Two of these guide a gate valve's wedge as it crosses flowing water, so 10,000 a year are needed. Each covers an iron tongue on the wedge's edge, 9 mm thick and 45 mm high, whose tip is 36.5 mm from the stem axis, and slides in an epoxy-coated channel 15 mm wide. The channel's ribs begin at 33 mm from that axis and its floor is at 39.75 mm. About 1 mm of total play is wanted, because the channel is left as cast.

The water pushes each guide sideways with up to 1.6 kN. Rubber is vulcanised round the wedge afterwards at 170 °C; its surface will lie 31.5 mm from the axis, over iron at 29.5, and it must grip the guide. In that mould the two guides alone hold the iron in place. Water up to 60 °C follows, for decades.

PA6 slides well on epoxy and melts at about 220 °C, so it outlasts the rubber mould; acetal, which melts near 170 °C, would not. At this number it is injection moulded.

The shoe is a closed cap, so the iron tongue has no bare edge in the water. An even wall of 2.2 mm, with 0.3 mm of room between it and the 9 mm iron, makes it 14 mm thick, which leaves 1 mm of play in the channel. It is 50 mm long, so the wedge can tilt only a little over 1°. The tip is 39 mm from the stem axis and clears the channel's floor by 0.75 mm.

A hollow of exactly the tongue's size would have no room for the spread of a casting, which is about 0.5 mm either way: a large tongue, 9.5 mm thick, wouldn't go into 9 mm. So the hollow is 0.3 mm larger all round, 9.6 x 45.6 mm at its root. Left empty, that room would add 0.6 mm to the 1 mm of play in the channel, or 1.1 mm on a small tongue, and the iron could shift in the rubber's mould. So the shoe is bedded on the tongue in an epoxy paste that stands 170 °C, with a jig to hold both shoes in line while it sets; what squeezes out is wiped off the rim.

The flat that bears on a rib is about 4 x 45 mm: 1,600 / 180 = 9 MPa, which nylon carries. The open rim sits 2 mm deep in the rubber. That alone wouldn't hold it, because a rim fresh from the mould is smooth and rubber doesn't bond reliably to bare nylon: the rim is therefore roughened and coated with a bonding agent for nylon and rubber before it goes into the rubber's mould. The sides have 0.6° of draft, and the tip's ends are rounded at 5 mm to lead into the channel.

The model, in build123d:

```python
"""Guide shoe. A closed nylon cap on each iron tongue. The rubber's mould holds the core by the two shoes, so no pin pierces the skin."""

from build123d import *

DRAFT = 1.2
SKIN = 2
SHOE_X, SHOE_Z, SHOE_T, SHOE_WALL, SHOE_DRAFT = (29, 39), (1, 51), 14, 2.2, 0.6  # nylon guide shoes; the wall leaves 0.3 all round the iron for an epoxy bed
CAGE_X, CAGE_Y, CAGE_Z, CAGE_R, CAGE_EDGE = 31.5, 17, (-9.5, 70), 10, 4  # the frame round the nut, whose rubber top is the open stop


def tongue(inset):
    """A guide on the wedge's +x edge: the outside of its shoe or, inset by the shoe's wall, the hollow in it."""
    (root, tip), (low, top) = SHOE_X, SHOE_Z
    with BuildPart() as part:
        with BuildSketch(Plane.YZ.offset(root - inset)):
            with Locations((0, (low + top) / 2)):
                Rectangle(SHOE_T - 2 * inset, top - low - 2 * inset)
        extrude(amount=tip - root, taper=SHOE_DRAFT)
        fillet(part.edges().group_by(Axis.X)[-1].filter_by(Axis.Y), 5 - inset)
        fillet([e for e in part.edges() if e.center().X > root and abs(e.center().Y) > 1], 1)
    return part.part


def cage(inset, draft=0):
    """The frame round the nut: the outside of the rubber or, inset by the skin, the iron in it."""
    low, top = CAGE_Z
    with BuildPart() as part:
        with BuildSketch(Plane.XZ) as sketch:
            with Locations((0, (low + top) / 2)):
                Rectangle(2 * (CAGE_X - inset), top - low - 2 * inset)
            fillet(sketch.vertices(), CAGE_R - inset)
        extrude(amount=CAGE_Y - inset, both=True, taper=draft)
        fillet(part.faces().filter_by(Axis.Y).edges(), CAGE_EDGE - inset)
    return part.part


with BuildPart() as part:
    add(tongue(0))
    add([tongue(SHOE_WALL), cage(SKIN, DRAFT)], mode=Mode.SUBTRACT)  # the rim this leaves is roughened and coated, to bond to the rubber

result = part.part
```
